Inside a folded steel cabinet door, flat latch rods of 12 x 3 mm slide up and down by 30 mm when the handle turns. The part to design keeps a rod in line on its way to the door's edge. Counting from the inner face of the door's skin, the rod occupies 12 to 15 mm, and the door's rims end at 23 mm. The nearest rim stands 17 mm to one side of the rod's centreline. The handle can push each rod with 130 N, over free lengths of up to 458 mm between supports. There are eight in each cabinet, 1,600 a year, coated in place with the door.

Pushed at 130 N, a rod this thin wants to bow. Over 458 mm it buckles at about π² x 210,000 x 27 / 458² = 267 N, so it is safe as long as each support really holds it in both directions. A closed slot does that; an open hook wouldn't.

I fold a small angle from 2 mm mild steel, laser cut with its slot. One leg, 18 high, is spot welded to the skin. The other stands 23 out, level with the door's rims, and is 24 wide, so it clears the side rim by 5.

The slot is 12.8 x 3.8, centred 13.5 from the skin. That leaves 0.4 around the rod, enough for the coating on both and for some error in welding. Its edge lies 7.6 from the bend, so folding won't pull it out of shape.

The part in FreeCAD (millimetres):

```python
"""Rod guide."""

import FreeCAD as App
import Part
from FreeCAD import Vector

SKIN = 2
DOOR_D = 25
ROD_Y = 14
ROD_W = 12
ROD_T = 3
WIDTH = 24


def nearest_edge(shape, point):
    return min(shape.Edges, key=lambda e: (e.CenterOfMass - point).Length)


# Sheet that is bent square
profile = Part.makePolygon([
    Vector(-WIDTH / 2, y, z)
    for y, z in [
        (0, 18),
        (0, 0),
        (DOOR_D - SKIN, 0),
        (DOOR_D - SKIN, SKIN),
        (SKIN, SKIN),
        (SKIN, 18),
        (0, 18),
    ]
])
guide = Part.Face(profile).extrude(Vector(WIDTH, 0, 0))
guide = guide.makeFillet(SKIN, [nearest_edge(guide, Vector(0, SKIN, SKIN))])
guide = guide.makeFillet(2 * SKIN, [nearest_edge(guide, Vector(0, 0, 0))])

# Slot for the rod
slot_w = ROD_W + 0.8
slot_t = ROD_T + 0.8
slot = Part.makeBox(
    slot_w, slot_t, 3 * SKIN,
    Vector(-slot_w / 2, ROD_Y + ROD_T / 2 - SKIN - slot_t / 2, -1.5 * SKIN),
)

result = guide.cut(slot)
Part.show(result)
```
